- Closes the gap between two cross tubes ahead of a buggy's driver against mud and stones from the front wheels.
- Both tubes are 45 mm round steel, parallel, 249 mm apart between axes. The plane through them rises rearward at 45°.
- Datum: the lower tube's axis at the vehicle's middle.
- At each end a 45 mm tube joins them, its axis running from 790 mm off the middle at the lower tube to 700 mm at the upper one.
- Load: thrown stones and a leaning hand. No structural duty.
- Three a year; the frame around it is welded steel.

Nothing here needs strength, so the panel is 1.5 mm sheet, about 3.4 kg. DC01 is cheap and welds to the frame tubes with short stitches; aluminium would need screws and brackets.

The sheet is 204 mm wide, which is the free distance between the tubes. Its long edges meet them in the plane of both axes, where the gap is smallest. Its outline is tapered to follow the slanting end tubes: the lower corners are 750 mm off the middle and the upper ones 676 mm. A plain rectangle, 1,330 mm long, would stop about 18 mm short of the end tubes at its upper corners. Toward the lower tube the openings would widen to 93 mm, in line with the front tyres, and let stones through. The taper leaves 7 to 8 mm at each end for the scatter of the welded frame, needs no fitting and adds 0.2 kg. The panel goes in from above and ahead; from behind, its lower corners would catch on the braces under the upper tube. The laser cuts the blank with 3 mm corners and no bends.

CAD program (FreeCAD, mm):

```python
"""Scuttle panel."""

import math
import FreeCAD as App
import Part
from FreeCAD import Vector

MAIN_SIZE = 45
HALF = MAIN_SIZE / 2
BELT_Z = 1180
SIDE_Y = 790
COWL = Vector(324, -SIDE_Y, BELT_Z)
DASH = Vector(500, -700, 1356)
PANEL_T = 1.5
LOWER_END, UPPER_END = 750, 676  # corners from the middle: the ends follow the slanting tubes, 7 to 8 mm away
CORNER_R = 3

top = math.hypot(DASH.x - COWL.x, DASH.z - COWL.z) - HALF
corners = [
    Vector(HALF, -LOWER_END, 0),
    Vector(top, -UPPER_END, 0),
    Vector(top, UPPER_END, 0),
    Vector(HALF, LOWER_END, 0),
]
panel = Part.Face(Part.makePolygon(corners + corners[:1])).extrude(Vector(0, 0, PANEL_T))
upright = [e for e in panel.Edges if abs(e.Vertexes[0].Z - e.Vertexes[-1].Z) > PANEL_T / 2]
result = panel.makeFillet(CORNER_R, upright)
Part.show(result)
```
